Two of these side plates, held 6 mm apart, form the last link of a small linkage that swings a digit's cuff; ten go into each hand frame, 200 a year, used indoors. With the lower pivot as datum and y up toward the second pivot, the pivot pins have 2.02 mm ends at (0, 0) and (0, 23), and the cuff's mount and the spacers are held by 2 mm grooved pins at (7, −2) and (7, 8) and by M1.6 screws at (7, −6.5) and (7, 12). With the servo stalled, a pin carries up to about 50 N, shared by both plates, and the pins must not work loose as the load reverses several times a second.

Reversing load on pressed pins asks for metal. In 2 mm of 6061-T6, half of 50 N on a 2 mm pin is 25 / (2 × 2) = 6 MPa of bearing pressure, so the sheet can stay thin and the linkage narrow.

The outline is laser cut, which needs no tooling and suits 200 a year. A laser edge is too rough and tapered for a press fit, so the four 2 mm pin holes are drilled and reamed. The two screw holes are 1.7 mm: the pins locate and the screws clamp.

The contour is a string drawn round the holes, with radius 4 at the pivots and 2.7 and 3 at the end screws. This leaves 3 mm of metal round each pivot pin. Tumbling breaks the edges by about 0.4 mm, and the plate is the same from both sides, so there is no left or right version.

The part in build123d (millimetres):

```python
"""Front plate."""

from math import asin, atan2, cos, degrees, hypot, pi, sin
from build123d import *

ROCKER, RISE = 33, 23                           # lower and upper parallelogram
FRONT_ROW, FRONT_PINS = 7, (26.5, 31, 41, 45)   # screw, two pins and screw along the front plate's edge, from the knuckle
FRONT_CLEAR = 1.7
PLATE_T = 2
PLATE_R = 4
EDGE = 0.4
PIN_HOLE = 2
BUSH_D = 4.5
SEAT_LEAD = 0.3


def course(circles, closed=True):
    """Tangents and arcs round circles (x, y, r), which lie to the left of the way, or to the right if r is negative.
    Each item is (start, end, centre, turn); a straight has no centre."""
    tangents = []
    for (x0, y0, r0), (x1, y1, r1) in zip(circles, [*circles[1:], *circles[:closed]]):
        a = atan2(y1 - y0, x1 - x0) - asin((r1 - r0) / hypot(x1 - x0, y1 - y0))
        tangents.append(((x0 + r0 * sin(a), y0 - r0 * cos(a)), (x1 + r1 * sin(a), y1 - r1 * cos(a)), a, (x1, y1, r1)))
    items = []
    for (start, end, a, (x, y, r)), after in zip(tangents, [*tangents[1:], tangents[0] if closed else None]):
        items.append((start, end, None, 0))
        if after and r:
            items.append((end, after[0], (x, y), (after[2] - a) % (2 * pi) if r > 0 else -((a - after[2]) % (2 * pi))))
    return items


def edges_of(items):
    return [Edge.make_line(a, b) if not c else
            Edge.make_three_point_arc(a, Vector(c) + (Vector(a) - Vector(c)).rotate(Axis.Z, degrees(turn) / 2), b) for a, b, c, turn in items]


def round_circles(circles):
    """The face inside a string laid anticlockwise round the circles."""
    return Face(Wire(edges_of(course(circles))))


def level(part, axis, end):
    return part.edges().group_by(axis)[end]


def pin_holes(*points):
    return [(x, y, PIN_HOLE) for x, y in points]


FRONT_PIVOTS, FRONT_EDGE = [(0, 0), (0, RISE)], [(FRONT_ROW, u - ROCKER) for u in FRONT_PINS]
FRONT_SCREWS, FRONT_DOWELS = FRONT_EDGE[::3], FRONT_EDGE[1:3]
FRONT_PLATE = ([(0, 0, PLATE_R), (*FRONT_EDGE[0], 2.7), (*FRONT_EDGE[-1], 3), (0, RISE, PLATE_R)],
               [*pin_holes(*FRONT_PIVOTS, *FRONT_DOWELS), *((*p, FRONT_CLEAR) for p in FRONT_SCREWS)], PLATE_T)


def link(circles, holes, thickness):
    """The chamfer stands for the outline's edges as tumbling breaks them."""
    with BuildPart() as part:
        with BuildSketch():
            add(round_circles(circles))
        extrude(amount=thickness / 2, both=True)
        chamfer(level(part, Axis.Z, 0) + level(part, Axis.Z, -1), EDGE)
        for x, y, d in holes:
            with Locations((x, y, thickness / 2)):
                Hole(d / 2)
        if seats := part.edges().filter_by(GeomType.CIRCLE).filter_by(lambda e: abs(2 * e.radius - BUSH_D) < 0.01):
            chamfer(seats, SEAT_LEAD)
    return part.part


result = link(*FRONT_PLATE)
```
